A small servo in a robot's forearm drives the wrist by a toothed belt, and the belt has to be tensioned by moving the motor. Design the piece that carries the motor.

Datum is the motor's axis at its nominal place, 126 mm from the driven pulley. The motor has a 40 mm square flange, a 30 mm pilot 2.5 high and four 3.4 mm holes on a 46 circle, with screws put in from the motor's side. Its body hangs inward through a window in the forearm, 60 mm along the belt and 44 across. On the flat face round the window are four M3 threads, ±12 along the belt and ±27 across. The pulley turns on the outer side.

The belt pulls with about 100 N. We need at least 1 mm of adjustment each way, 300 pieces a year.

The motor's screws come from its own side, so the plate itself must hold their threads. That favours steel: 4 mm of S235 gives an M3 screw eight turns at full depth, and takes up little of the room under the pulley.

The outline is laser-cut, 44 × 66 mm. Across the belt it overlaps the 44 mm window by 11 mm on each side, where the fixing screws sit. After cutting, the 30 mm pilot hole is bored, because it sets the pulley's position, and the four M3 threads are tapped on the 46 circle. Zinc keeps off rust.

Four slots, 3.4 mm wide, run along the belt and let the plate slide 1.5 mm each way. Only friction holds it then. An M3 screw at 1.1 N m clamps with about 1.8 kN, so four of them resist 4 × 1.8 × 0.15 = 1.1 kN, ten times the belt's pull.

CAD program (FreeCAD, mm):

```python
"""J5 motor plate."""

import math
import FreeCAD as App
import Part
from FreeCAD import Vector


def polar(radius, angle):
    return radius * math.cos(math.radians(angle)), radius * math.sin(math.radians(angle))


def ring(circle, count):
    return [polar(circle / 2, 90 + 180 / count + k * 360 / count) for k in range(count)]


def grid(xs, ys):
    return [(x, y) for y in ys for x in xs]


LEAD_IN = 0.5
J5_PLATE_THICK = 4
TENSION = 3

wide, high, radius = 44, 66, 4
pilot = 30
circle, screw = 46, 3
slots = grid((-12, 12), (-27, 27))
slot_wide = 3.4


def slot(x, y):
    r, half = slot_wide / 2, TENSION / 2
    a, b = Vector(x - half, y - r, 0), Vector(x + half, y - r, 0)
    c, d = Vector(x + half, y + r, 0), Vector(x - half, y + r, 0)
    wire = Part.Wire([
        Part.LineSegment(a, b).toShape(),
        Part.Arc(b, Vector(x + half + r, y, 0), c).toShape(),
        Part.LineSegment(c, d).toShape(),
        Part.Arc(d, Vector(x - half - r, y, 0), a).toShape(),
    ])
    return Part.Face(wire).extrude(Vector(0, 0, J5_PLATE_THICK))


plate = Part.makeBox(wide, high, J5_PLATE_THICK, Vector(-wide / 2, -high / 2, 0))
corners = [e for e in plate.Edges if abs(e.BoundBox.ZLength - J5_PLATE_THICK) < 0.01]
plate = plate.makeFillet(radius, corners)

plate = plate.cut(Part.makeCylinder(pilot / 2, J5_PLATE_THICK))
mouth = [
    e for e in plate.Edges
    if isinstance(e.Curve, Part.Circle)
    and abs(e.Curve.Radius - pilot / 2) < 0.01
    and e.CenterOfMass.z > J5_PLATE_THICK / 2
]
plate = plate.makeChamfer(LEAD_IN, mouth)

for x, y in slots:
    plate = plate.cut(slot(x, y))
for x, y in ring(circle, 4):
    plate = plate.cut(Part.makeCylinder(screw / 2, J5_PLATE_THICK, Vector(x, y, 0)))

result = plate
Part.show(result)
```
